Dust must stay out of the top of a machine column, where a brake and an encoder sit under a round opening. A fitter takes this closure off to reach them.

All sizes are from the opening's centre and the top face of the column's cap:
- opening Ø160 in a 10 mm steel plate, whose front edge is 88 mm from the centre;
- four M5 threads in that plate on Ø180, at 45° to the column's sides;
- the encoder's shaft ends 13 mm below the top face;
- a bellows frame, 2 mm thick, lies in front on the same level, cut back to a radius of 101 mm.

It carries no load but its own weight. Indoors, dusty, painted surroundings. Yearly need: 60.

With no load and a flat seat all round, a flat disc is enough. It is laser-cut from 2 mm S235 sheet, tumbled to take off the sharp edge, and powder-coated.

At Ø200 it fits the bellows frame's curved edge with 1 mm to spare. It is as thick as that frame, so the two lie flush and no ledge gathers dust. It overlaps the opening by 20 mm; in front, the plate's edge leaves 8 mm of seat.

Beyond that edge nothing lies under the 1 mm gap between disc and frame, so over a length of about 100 mm the disc alone lets dust fall through into the column. A strip of adhesive tape, 40 mm wide and 130 mm long, therefore covers the gap. It is laid along the plate's front edge with its middle 94 mm in front of the opening's centre, so that it sticks to at least 12 mm of both disc and frame all along the open length. It is renewed each time the disc comes off.

Four Ø5.5 holes on Ø180 take M5 screws, whose centres are 10 mm from both the disc's rim and the opening's edge. The encoder's shaft is 13 mm below, so the disc needs no dome.

The model, in build123d:

```python
"""Lid."""

import math
from functools import cache
from build123d import *

def ring(count, pitch_d, start=0, centre=(0, 0)):
    """Points at even steps on a circle."""
    turns = [math.radians(start + 360 * k / count) for k in range(count)]
    return [(centre[0] + pitch_d / 2 * math.cos(a), centre[1] + pitch_d / 2 * math.sin(a)) for a in turns]


CLEAR = {3: 3.4, 4: 4.5, 5: 5.5, 6: 6.6, 8: 9, 10: 11, 12: 13.5, 16: 17.5}
LID_D = 200  # in front, tape covers the gap between its rim and the bellows frame
LID_T = 2
UP = (0, 0, 1)
CUT = Mode.SUBTRACT


def facing(way, level, points=((0, 0),)):
    """Places on a face that looks along way; level is its coordinate, the points give the other two."""
    axis = [abs(v) for v in way].index(1)
    return [Plane((*p[:axis], level, *p[axis:]), z_dir=way).location for p in points]


def drill(places, d, depth):
    with Locations(*places):
        Cylinder(d / 2, depth, align=(Align.CENTER, Align.CENTER, Align.MAX), mode=CUT)


LID_SCREWS = ring(4, LID_D - 20, 45)


@cache
def make_lid():
    with BuildPart() as lid:
        with BuildSketch():
            Circle(LID_D / 2)
        extrude(amount=LID_T)
        drill(facing(UP, LID_T, LID_SCREWS), CLEAR[5], LID_T)
    return lid.part


result = make_lid()
```
